This is the left main leg of a drone that lands vertically at up to 100 kg. The datum is the leg's centreline at the belly, 84 mm left of the aircraft's middle and 387.5 mm above the ground.

The leg bolts to the outside of a metal block whose flat seat is 35° from vertical, 56 mm wide, and runs from 3 to 75 mm above the datum along the leg. The seat has four tapped M6 holes, 14 and 46 mm above the datum and 32 mm apart fore and aft. Nothing may rise more than 58 mm above the datum vertically, where a plate lies.

The foot stands level on a rubber pad 70 x 10 x 2 mm, 30 to 45 mm aft of the datum. In a 3 g landing it gets 1.0 kN straight up. Expect wet grass, stones and cruise at 30 m/s. Sixty a year.

The load bends the leg outward, most at the lower pair of screws: 1.0 kN x sin 35° = 574 N, on a lever of 485 mm, is 278 N m.

I use a flat blade, 10 mm thick and 76 mm wide. Less two 6.6 mm holes and the rounded edges it has about 1,020 mm³ there, so it reaches 273 MPa. That is right at the yield of 6061-T6, so the plate is 7075-T6, with about 500. A bent tube would need a fitting at the top; the blade bolts straight on.

The outline is laser-cut, with 62 mm above the datum for the screws and a sweep of 37 mm aft at the foot. Milling rounds the long edges to 3 mm, for the airflow and for hands, and bevels the end so that the sole lies level on its 2 mm pad. Paint keeps the weather off.

The part in CadQuery (millimetres):

```python
"""Left leg. A flat blade, whose foot is bevelled to stand level."""

import cadquery as cq

LEFT, RIGHT = 1, -1
LEG_AT, LEG_SPLAY, LEG_T, LEG_W, LEG_TANG, LEG_LENGTH, LEG_RAKE, LEG_ROUND = (84, 295, 387.5), 35, 10, 76, 62, 484, 38, 3
LEG_SCREWS = [(x, y) for x in (-46, -14) for y in (-16, 16)]
FOOT_PAD = (10, 70, 2)  # rubber under each foot, against wear and skidding


def profile(corners, radius=0):
    face = cq.Sketch().polygon([*corners, corners[0]])
    return face.vertices().fillet(radius).reset() if radius else face


LEG_PLACE = cq.Location(cq.Vector(*LEG_AT), cq.Vector(0, 1, 0), 90 - LEG_SPLAY)  # x down the leg, z out of its outer face


def leg_outline():
    w = LEG_W / 2
    return profile([(-LEG_TANG, -w), (0, -w), (LEG_LENGTH, LEG_RAKE - w), (LEG_LENGTH, LEG_RAKE + w), (0, w), (-LEG_TANG, w)], 6)


side = LEFT

below_foot = (
    cq.Workplane(cq.Plane(LEG_PLACE.inverse))
    .workplane(offset=FOOT_PAD[2])
    .rect(1000, 1000)
    .extrude(-50)
)

leg = (
    cq.Workplane("XY", origin=(0, 0, -LEG_T / 2))
    .placeSketch(leg_outline())
    .extrude(LEG_T)
    .faces("|Z")
    .edges()
    .fillet(LEG_ROUND)
    .faces(">Z")
    .workplane(origin=(0, 0, 0))
    .pushPoints(LEG_SCREWS)
    .hole(2 * 3.3)
    .cut(below_foot)
)
if side == RIGHT:
    leg = leg.mirror("XY")

result = leg
```
